This box keeps a pool robot's battery, motors and boards dry in a flooded hull.

Datum: the drive motors' common axis, the centre plane, and the chassis floor, 44.6 mm below the axis.
- Motors: one a side, 42 x 94 mm, faces 118.6 mm out. Outside each, a 54 mm flange seals with a 45 x 2 mm O-ring. Its 22 mm nose and four 7.6 mm feet, on a 35 mm circle, pass a wall that must be 4.4 mm thick.
- Lithium battery: 68 x 141 x 81 mm, centred 58.6 mm behind, 56.8 mm above the floor.
- Board tray: four legs, 42.6 and 82.6 mm behind, 82 mm each side, 24.6 mm up.
- Chassis screws: 70.6 mm behind and 19.4 mm ahead, 102 mm each side.
- Room: 135 mm each side, 47 mm ahead; behind, a 74 mm radius about a line 55.6 mm behind and 25 mm above the axis.

The cover copies your rim, 100.6 mm up, with a 3 mm silicone cord. Leak test 0.5 bar. 20,000 a year.

Lithium cells call for a flame-retardant plastic, and the shape for injection moulding, so it is PC-ABS V0 with 3.6 mm walls.

Battery and motors lie side by side in 128 mm inside. At 0.5 bar a bare floor of that span would reach 0.05 x 128²/8 x 6/3.6² = 47 MPa, about the material's strength. Eleven ribs under it, 9 mm high at 18 mm pitch, bring this to about 20 MPa. At the rear they are cut back to follow the round chassis.

The rim has a groove 2.3 mm deep, which squeezes the 3 mm cord by 23%. The test lifts the cover with some 1,680 N, so 14 screws round the flange take 120 N each.

The walls are drafted, but a motor must sit square. Two undrafted strips at each seat, 4.4 mm from the outer face, give it a true face. Slides form the holes and O-ring grooves. Bosses meet the tray's legs and the chassis screws, and low ribs locate the battery.

The part in CadQuery (millimetres):

```python
"""Dry box. X forward, Y left, Z up, with y = 0 on the centre plane; the drive motors' axis lies at x = -97.4, z = 62, and the chassis floor at z = 17.4."""

import math
import cadquery as cq

DRAFT = 0.6
PILOT = 2.8
BOSS = 8
PILOT_DEPTH = 11
AXLE_X, AXLE_Z = 153, 87
MODULE = 2
RING_TEETH = 75
PINION_TEETH = 14
CENTRES = MODULE * (RING_TEETH - PINION_TEETH) / 2
MOTOR_Z = 62
MOTOR_Y = 118.6
MOTOR_PCD = 35
MOTOR_X = -AXLE_X + math.sqrt(CENTRES**2 - (AXLE_Z - MOTOR_Z) ** 2)
MOTOR_WALL = 4.4
FLANGE_D = 54
NOSE_D = 22
FOOT_D = 7.6
FLANGE_RING, RING_GROOVE = (45, 2), (2.6, 1.5)  # O-ring; width and depth of its groove
TUB_WALL = 3.4
FLOOR_Z = 14
BOX_X, BOX_Y, BOX_Z, BOX_R, BOX_WALL = (-193, -65), 119.5, (28, 118), 10, 3.6
BOX_FLANGE = 14.5
GROOVE = 3.9
GROOVE_W = 3.9
GROOVE_H = 2.3
BOX_SCREWS = [(x, y) for x in (-203.5, -54.5) for y in (-108, -54, 0, 54, 108)] + [(x, y) for x in (-180, -130) for y in (-130, 130)]
BOX_FEET = [(x, y) for x in (-168, -78) for y in (-102, 102)]
BOX_RIB = (2.6, 9)
FLOOR_RIBS = [18 * k for k in range(-5, 6)]
CELL_L = 65
CELL_PITCH = 19.8
SERIES = 7
PACK_X = -156
PACK_W = SERIES * CELL_PITCH + 2
TRAY_FOOT = 42
TRAY_LEGS = [(x, y) for x in (-180, -140) for y in (-82, 82)]


def lean(height, angle=DRAFT):
    return abs(height) * math.tan(math.radians(angle))


def rise(x0, x1, y0, y1, z0, z1, radius=0, draft=DRAFT):
    """An oblong at z0, extruded to z1 and narrowing by the draft."""
    plane = cq.Plane(((x0 + x1) / 2, (y0 + y1) / 2, z0), (1, 0, 0), (0, 0, z1 - z0))
    sketch = cq.Sketch().rect(abs(x1 - x0), abs(y1 - y0))
    if radius:
        sketch = sketch.vertices().fillet(radius)
    return cq.Workplane(plane).placeSketch(sketch).extrude(abs(z1 - z0), taper=draft)


def posts(points, root, tip, diameter):
    """Drafted bosses, with their diameter at the tip."""
    cone = cq.Solid.makeCone(diameter / 2 + lean(tip - root), diameter / 2, abs(tip - root), cq.Vector(0, 0, root), cq.Vector(0, 0, tip - root))
    return cq.Workplane("XY").pushPoints(points).eachpoint(lambda loc: cone.moved(loc))


def pilots(points, mouth, floor, diameter=PILOT):
    """The cored holes of thread-forming screws, with their lead-in."""
    step = math.copysign(0.4, floor - mouth)
    profile = [(0, mouth), (diameter / 2 + 0.4, mouth), (diameter / 2 + 0.03, mouth + step), (diameter / 2 + 0.03 - lean(floor - mouth), floor), (0, floor)]
    core = cq.Workplane("XZ").polyline(profile).close().revolve(360, (0, 0, 0), (0, 1, 0)).val()
    return cq.Workplane("XY").pushPoints(points).eachpoint(lambda loc: core.moved(loc))


def box_block(margin, z0, z1, draft=DRAFT):
    """The plan of the box's room, widened by the margin, from z0 to z1."""
    return rise(BOX_X[0] - margin, BOX_X[1] + margin, -BOX_Y - margin, BOX_Y + margin, z0, z1, BOX_R + margin, draft)


def box_room(inset=0):
    """The room inside the box, or with inset the box's body out to that depth of its wall."""
    return box_block(inset, BOX_Z[1], BOX_Z[0] + BOX_WALL - inset)


def floor_ribs():
    """Ribs across the short span; at the rear they follow the round of the chassis."""
    (thickness, height), foot = BOX_RIB, BOX_Z[0]
    side_view = [(BOX_X[0] - 2, foot + 1), (BOX_X[0] - 2, foot - 0.5), (BOX_X[0] + 14, foot - height), (BOX_X[1] + 2, foot - height), (BOX_X[1] + 2.4, foot + 1)]
    ribs = cq.Workplane("XY")
    for y in FLOOR_RIBS:
        ribs = ribs.add(rise(BOX_X[0] - 5, BOX_X[1] + 5, y - thickness / 2, y + thickness / 2, foot + 1, foot - height))
    return cq.Workplane("XZ").polyline(side_view).close().extrude(100, both=True).intersect(ribs)


floor, rim, outside = BOX_Z[0] + BOX_WALL, BOX_Z[1], MOTOR_Y + MOTOR_WALL
reach = MOTOR_PCD / 2 * math.cos(math.radians(45))

flange = rise(BOX_X[0] - BOX_FLANGE, BOX_X[1] + BOX_FLANGE, -BOX_Y - BOX_FLANGE, BOX_Y + BOX_FLANGE, rim, rim - 4.4, 14)
motor_boss = (
    cq.Workplane("XZ", origin=(MOTOR_X, -MOTOR_Y - 1, MOTOR_Z))
    .circle(FLANGE_D / 2 + lean(MOTOR_WALL - 1))
    .extrude(MOTOR_WALL - 1, taper=DRAFT)
)
box = (
    box_room(BOX_WALL)
    .union(flange)
    .union(posts(BOX_SCREWS, rim - 1, rim - 13, BOSS - 0.4))
    .union(posts(BOX_FEET, floor - 1, FLOOR_Z + TUB_WALL, BOSS + 1))
    .union(floor_ribs())
    .union(motor_boss)
    .union(motor_boss.mirror("XZ"))
)

# the two undrafted strips of the wall that a drive motor's face is screwed to
room = box_room()
for x in (-reach, reach):
    rail = cq.Workplane("XY", origin=(MOTOR_X + x - 3, MOTOR_Y, BOX_Z[0])).box(6, BOX_Y + 1 - MOTOR_Y, MOTOR_Z + reach + 3 - BOX_Z[0], centered=False)
    room = room.cut(rail).cut(rail.mirror("XZ"))
box = box.cut(room)

# bosses of the tray, and ribs that locate the battery
box = box.union(posts(TRAY_LEGS, floor, TRAY_FOOT, BOSS))
for y in (PACK_W / 2 + 1.6, -PACK_W / 2 - 1.6):
    box = box.union(rise(PACK_X - 25, PACK_X + 25, y - 1.3, y + 1.3, floor, floor + 14))
for way in (1, -1):
    for y in (-50, -20, 20, 50):
        box = box.union(rise(PACK_X + way * (CELL_L / 2 + 0.1), PACK_X + way * (CELL_L / 2 + 5), y - 1.2, y + 1.2, floor, floor + 6))

groove = box_block(GROOVE + GROOVE_W / 2, rim - GROOVE_H, rim, 0).cut(box_block(GROOVE - GROOVE_W / 2, rim - GROOVE_H, rim, 0))
box = (
    box.cut(groove)
    .cut(pilots(BOX_SCREWS, rim, rim - PILOT_DEPTH))
    .cut(pilots(BOX_FEET, FLOOR_Z + TUB_WALL, FLOOR_Z + TUB_WALL + PILOT_DEPTH))
    .cut(pilots(TRAY_LEGS, TRAY_FOOT, TRAY_FOOT - 11.5))
)

# what a wall leaves free for the flange of a motor: five holes and the groove of its O-ring
inner, (wide, deep) = FLANGE_RING[0] / 2, RING_GROOVE
holes = (
    cq.Workplane("XZ", origin=(MOTOR_X, -MOTOR_Y, MOTOR_Z))
    .circle((NOSE_D + 0.8) / 2)
    .rarray(2 * reach, 2 * reach, 2, 2)
    .circle((FOOT_D + 0.7) / 2)
    .extrude(MOTOR_WALL)
)
ring = cq.Workplane("XZ", origin=(MOTOR_X, -outside + deep, MOTOR_Z)).circle(inner + wide).circle(inner).extrude(deep)
for seat in (holes, ring):
    box = box.cut(seat).cut(seat.mirror("XZ"))

result = box
```
